Design the joint between a leg and a ground skid on a spraying drone; 4,000 are needed a year.

Datum: the skid's axis where the leg's axis meets it, at a right angle.
- The skid is a 25 mm round tube that runs straight through. An M3 bolt crosses it at the datum, square to both tubes.
- The leg is a 28 mm round tube with a 1.5 mm wall that ends 14 mm from the datum. Its M3 bolt is at 38 mm, parallel to the first.
- A hard landing brings 690 N up from the ground. As the leg leans 18°, that is about 650 N along it and 210 N across it.
- The joint slides onto the skid from its end, and the leg then enters it.
- Mud, stubble and pesticide reach it daily.
- Dealers replace it with hand tools.

Four thousand a year and two crossing bores suit injection moulding, and glass-filled nylon gives the stiffness. The mould parts in the plane of the two tubes. Three slides form the bores, and the bolt holes lie along the mould's opening direction, so they need none.

The walls start at 3.2 mm, and the bores' taper thins them to 2.8 mm at the leg's mouth. The skid's sleeve is 36.7 mm long at its bore, and the leg's socket reaches 52 mm from the skid's axis, which gives the leg 38 mm of grip. Each bore starts 0.1 mm over its tube and widens by 0.6° a side for release.

The leg's end lands on a ledge about 1 mm wide: 650 N on 85 mm² is 7.6 MPa, so the bolt needn't carry the landing. Beyond that ledge the socket is relieved through to the skid's bore. Over that bore the ledge is only 1.3 mm thick, but the skid lies right under it.

Bosses give the bolt heads and nuts flat seats, 4 mm out from the tubes. A pair of ears stands beside each nut's seat.

The model, in CadQuery:

```python
"""Skid tee."""

from math import radians, tan
import cadquery as cq

DRAFT, BORE_DRAFT = 1, 0.6
BORE_SLOPE = tan(radians(BORE_DRAFT))
M3_FREE = 3.4
SLIP = 0.2  # a moulded socket's bore starts half of this over its tube's diameter
LEG_D = 28
SKID_D = 25
TEE_WALL = 3.2
LEG_FROM = 14
LENGTH, REACH = 38, 52  # length of the through sleeve before its coned ends are bored, reach of the branch
TEE_BOLT = 14  # from the mouth to the bolt
TEE_EARS = (10, 20)


def drawn_bore(d, floor, way, length):
    """The core for a moulded socket on a tube of diameter d: it widens from its floor."""
    r = (d + SLIP / 2) / 2
    return cq.Workplane(obj=cq.Solid.makeCone(r, r + length * BORE_SLOPE, length, cq.Vector(*floor), cq.Vector(*way)))


def bolt_seat(d):
    """From a tube's axis to the flats under its cross bolt's head and nut."""
    return d / 2 + TEE_WALL + 0.8


bolts = ((0, SKID_D), (REACH - TEE_BOLT, LEG_D))  # height, tube

sleeve_r = SKID_D / 2 + TEE_WALL
sleeve = (
    cq.Workplane("XY")
    .polyline([(LENGTH / 2, 0), (LENGTH / 2 - 0.8, sleeve_r), (0.8 - LENGTH / 2, sleeve_r), (-LENGTH / 2, 0)])
    .close()
    .revolve(360, (0, 0), (1, 0))
)

r = LEG_D / 2 + TEE_WALL
branch = (
    cq.Workplane("XZ")
    .polyline([(0, 0), (min(r, sleeve_r) - 1, 0), (r, LEG_FROM - 3), (r, REACH - 1), (r - 1, REACH), (0, REACH)])
    .close()
    .revolve(360, (0, 0), (0, 1))
)
fitting = sleeve.union(branch)

for z, size in bolts:
    for side in (1, -1):
        boss = cq.Solid.makeCone(11 / 2, 8 / 2, bolt_seat(size), cq.Vector(0, 0, z), cq.Vector(0, side, 0))
        fitting = fitting.union(cq.Workplane(obj=boss))

for (z, size), long in zip(bolts, TEE_EARS):  # beside the nuts
    profile = cq.Sketch().push([(-6.6, 0), (6.6, 0)]).rect(2.8, long).reset().vertices().fillet(1)
    ears = (
        cq.Workplane(cq.Plane(origin=(0, size / 2 - 4, z), xDir=(1, 0, 0), normal=(0, 1, 0)))
        .placeSketch(profile)
        .extrude(TEE_WALL + 9, taper=DRAFT)
    )
    fitting = fitting.union(ears)

for side in (1, -1):
    fitting = fitting.cut(drawn_bore(SKID_D, (0, 0, 0), (side, 0, 0), LENGTH))

relief = cq.Solid.makeCone(
    min(LEG_D, SKID_D) / 2 - 2, LEG_D / 2 - 1, LEG_FROM - 3, cq.Vector(0, 0, 3), cq.Vector(0, 0, 1)
)
socket = drawn_bore(LEG_D, (0, 0, LEG_FROM), (0, 0, 1), REACH).union(cq.Workplane(obj=relief))
fitting = fitting.cut(socket)

for z, size in bolts:
    fitting = fitting.cut(cq.Workplane("XZ", origin=(0, 0, z)).circle(M3_FREE / 2).extrude(size, both=True))

result = fitting
```
